A detector slide is raised by a ball screw. Motor, screw and nut arrive as one unit that cannot be taken apart; this part fixes the motor to the slide.

Take the screw's axis as datum.
- Motor: 40 mm square face, four M3 threads on a 31 mm square. The screw is 12 mm in diameter.
- Slide: a plate 25.4 thick, whose outer face lies 28.4 from the axis. The screw runs in a 44 mm wide slot through it. M5 threads sit in that outer face, 31 to either side of the axis.
- On the opposite side, a fixed plate passes 21 mm from the axis.
- Thrust along the screw: 450 N lasting, 1,000 N at peak, both ways.
- The part must go on with the screw unit already in place.

Quantity: two per system, 300 a year.

Since the screw unit cannot be threaded through a hole, the mount is a fork. A 14 mm slot, open on the side of the fixed plate, slips over the 12 mm screw from the slide's outer face.

It is one profile milled from 12.7 mm 6061-T6 plate. The body is 43 wide, so it enters the 44 slot, and it ends 20 from the axis, 1 mm short of the passing plate. Outside the slide it widens to 76, with wings 8 thick that lie on the outer face and take the two M5.

Thrust bends the 26 mm wide neck between body and wings: 1,000 N × 28.4 mm / 699 mm³ = 41 MPa, modest for this alloy. The same moment loads each M5 with about 2.2 kN, which its clamping force covers. Inside corners of 4 mm suit a quarter-inch cutter.

The model, in FreeCAD:

```python
"""Motor mount. Stands in the slide's slot; the ball screw drops into its fork."""

import math
import FreeCAD as App
import Part
from FreeCAD import Vector

HALF = 12.7
INCH = 25.4
SCREW_AT = 3


def four(x, y):
    return [(a, b) for a in (-x, x) for b in (-y, y)]


def outline(corners, level):
    """The face inside corners (x, y, radius)."""
    spots = [Vector(c[0], c[1], level) for c in corners]
    bends, edges = [], []
    for before, at, after, corner in zip(spots[-1:] + spots, spots, spots[1:] + spots[:1], corners):
        u, v = (before - at).normalize(), (after - at).normalize()
        radius, half = corner[2], u.getAngle(v) / 2
        reach = radius / math.tan(half)
        middle = at + (u + v).normalize() * (radius / math.sin(half) - radius)
        bends.append([at + u * reach, middle, at + v * reach])
    for bend, following in zip(bends, bends[1:] + bends[:1]):
        edges.append(Part.Arc(*bend).toShape())
        edges.append(Part.LineSegment(bend[2], following[0]).toShape())
    return Part.Face(Part.Wire(edges))


CLEARANCE = {3: 3.4, 5: 5.5}
MOUNT_GRIP = 8
MOUNT_SCREWS = [(-HALF / 2, y) for y in (-31, 31)]  # z, y
LIFT_MOTOR_SCREWS = four(15.5, 15.5)


def lengthwise(corners):
    return [*corners, *((c[0], -c[1], c[2]) for c in corners[::-1])]


wing = INCH + SCREW_AT
mount = outline(lengthwise([(7, 7, 6.9), (-20, 7, 1), (-20, 21.5, 2), (wing - 9, 21.5, 4), (wing - 9, 13, 4), (wing, 13, 4), (wing, 38, 1), (wing + MOUNT_GRIP, 38, 1)]), -HALF).extrude(Vector(0, 0, HALF))

holes = [Part.makeCylinder(CLEARANCE[3] / 2, HALF + 2, Vector(x, y, -HALF - 1)) for x, y in LIFT_MOTOR_SCREWS]
holes += [Part.makeCylinder(CLEARANCE[5] / 2, MOUNT_GRIP + 2, Vector(wing - 1, y, z), Vector(1, 0, 0)) for z, y in MOUNT_SCREWS]
mount = mount.cut(holes)

result = mount
Part.show(result)
```
